A gloved hand holds a photomask tool by this part, which also closes the mechanism in the tool's head. Positions in mm: back from the head's front face, up from the joint with the housing.

- Covers a housing 60 wide, 38 long, with 10 mm corners; two countersunk M4 screws, 25.5 back and 20 either side.
- Jaws inside reach 5.5 up, and back to 34.5 within 15 either side. Their hubs, 12 across and also reaching 5.5 up, stand 12.5 back and 21 either side.
- A 5 mm square arm leaves through each side at 12.5 back, 0.5 to 5.5 up, and swings 1 rearward there.
- A return spring, 9.5 across, pushes up with 81 N at 45 back; its end sits 9.5 up.
- An M8 × 20 stop screw at 61 back points down to 12.2 below the joint. It takes 510 N, is set from above and must lock.
- The squeezed lever rises to 8.2 below the joint.
- The hand squeezes with 250 N at 117 back.
- Wiped with isopropanol; drains charge at 1E6 to 1E9 ohm. 200 a year.

Grip and cover are one piece, because the squeeze bends the neck just where a joint would fall. The piece is milled from several sides in static-dissipative acetal, which suits 200 a year and carries charge to the hand.

Over the jaws the hollow is 5.8 mm high, 0.3 mm clear, and leaves a 5.7 mm roof. The side windows are 8 mm wide, so the 5 mm arms can swing while little of the head stands open.

The grip is 22 mm wide with 2 mm edges. Its underside stops 7.5 mm below the joint, 0.7 mm clear of the squeezed lever. At the stop the neck is 22.5 mm deep: 250 N × 56 mm on the section left beside the 8 mm thread gives about 12 MPa.

The stop's thread is 17.5 mm deep from below. A 5 mm hole through the top admits the key, and an M4 hole in the neck's side takes a lock screw. The return spring has a 10.5 mm pocket.

The model, in build123d:

```python
"""Handle. The grip and the cover of the head."""

from build123d import *

HEAD_L = 38
HEAD_W = 60
HEAD_R = 10
EDGE_R = 2
HEAD_PLAN = [(0, HEAD_W / 2, HEAD_R), (HEAD_L, HEAD_W / 2, HEAD_R)]
SEAM_Z = -11.5  # joint of housing and cover
COVER_SCREWS = [(25.5, -20), (25.5, 20)]
M4 = 4
M4_CLEAR = 4.5
M4_SINK = 9.2
GRIP_W, GRIP_END, GRIP_Z, NECK_Z, NECK_R = 22, 167, -19, 3.5, 4.5
NECK_X = HEAD_L + 0.1
GRIP_SIDE = [(NECK_X, 0, 0), (43.6, 0, 3), (48, NECK_Z, 3), (65, NECK_Z, 3), (71, -3, 5), (120, 2),
             (GRIP_END, -2.5, 6), (GRIP_END, GRIP_Z, 5), (NECK_X, GRIP_Z, 0)]
OPEN_STOP_X, KEY_HOLE, LOCK_Z = 61, 5, -7  # the stop is set through the hole in the neck, and locked from the side
OPEN_STOP_D = 8
OPEN_STOP_TAP = 17.5
OPEN_STOP_CORE = 6.8
OPEN_STOP_DRILL = 19.5
WINDOW_X, WINDOW_W = 13, 8
ARM_X = 12.5
MODULE = 2
TEETH = 21
SHAFT_Y = MODULE * TEETH / 2
HUB_R = 6
RETURN_X, RETURN_Z, RETURN_SEAT = 45, -28, 10.5
RETURN = {"wire": 1.4, "outer": 9.5, "active_coils": 11, "free_length": 35.5,  # 55 N fitted: it bears the fingers that carry the tool
          "fitted_length": 26}
CEILING_Z = -5.7
WELL_R = HUB_R + 0.5
ROOM_FRONT = 4
ROOM_BACK = 35.5
ROOM_HALF = 15.5
ROOM = [(ROOM_FRONT, SHAFT_Y + WELL_R, WELL_R), (ARM_X + WELL_R, SHAFT_Y + WELL_R, WELL_R),
        (ARM_X + WELL_R, ROOM_HALF, 3), (ROOM_BACK, ROOM_HALF, 3.5)]


def outline(points):
    """A face through corners (x, y, radius); an (x, y) between two corners is the crown of an arc."""
    with BuildSketch() as sketch:
        with BuildLine():
            for a, b, c in zip(points, points[1:] + points[:1], points[2:] + points[:2]):
                if len(b) == 2:
                    ThreePointArc(a[:2], b, c[:2])
                elif len(a) == 3:
                    Line(a[:2], b[:2])
        make_face()
        for x, y, radius in (p for p in points if len(p) == 3 and p[2]):
            fillet(sketch.vertices().sort_by_distance((x, y, 0))[0], radius)
    return sketch.sketch


def symmetric(half):
    return outline(half + [(x, -y, radius) for x, y, radius in reversed(half)])


def cover_plan(end, radius=0):
    return symmetric([*HEAD_PLAN, (HEAD_L, GRIP_W / 2, NECK_R), (end, GRIP_W / 2, radius)])


with BuildPart() as handle:
    with BuildSketch():
        add(cover_plan(HEAD_L + 2 * NECK_R))
    extrude(amount=SEAM_Z)
    with BuildSketch(Plane.XZ):
        add(outline(GRIP_SIDE))
    extrude(amount=GRIP_W / 2, both=True)
    rim = [e for e in handle.edges() if abs(e.center().Z) < 0.01 and e.center().X < HEAD_L + NECK_R]
    sides = [e for e in handle.edges() if abs(e.center().Y) > 1 and e.center().X > HEAD_L + NECK_R + 0.01]
    fillet(rim + sides, EDGE_R)
    with BuildSketch(Plane.XY.offset(SEAM_Z)):
        add(symmetric(ROOM))
        with Locations((WINDOW_X, 0)):
            Rectangle(WINDOW_W, HEAD_W)
    extrude(amount=CEILING_Z - SEAM_Z, mode=Mode.SUBTRACT)
    with Locations(*COVER_SCREWS):
        CounterSinkHole(M4_CLEAR / 2, M4_SINK / 2, counter_sink_angle=90)
    with Locations(Pos(OPEN_STOP_X, 0, GRIP_Z) * Rot(X=180)):
        CounterBoreHole(OPEN_STOP_CORE / 2, OPEN_STOP_D / 2, OPEN_STOP_TAP, OPEN_STOP_DRILL)
        Hole(KEY_HOLE / 2)
    with Locations(Pos(RETURN_X, 0, RETURN_Z) * Rot(X=180)):
        Hole(RETURN_SEAT / 2, RETURN["fitted_length"])
    with BuildSketch(Plane.XZ):
        with Locations((OPEN_STOP_X, LOCK_Z)):
            Circle(M4 / 2)
    extrude(amount=GRIP_W / 2, mode=Mode.SUBTRACT)

result = handle.part
```
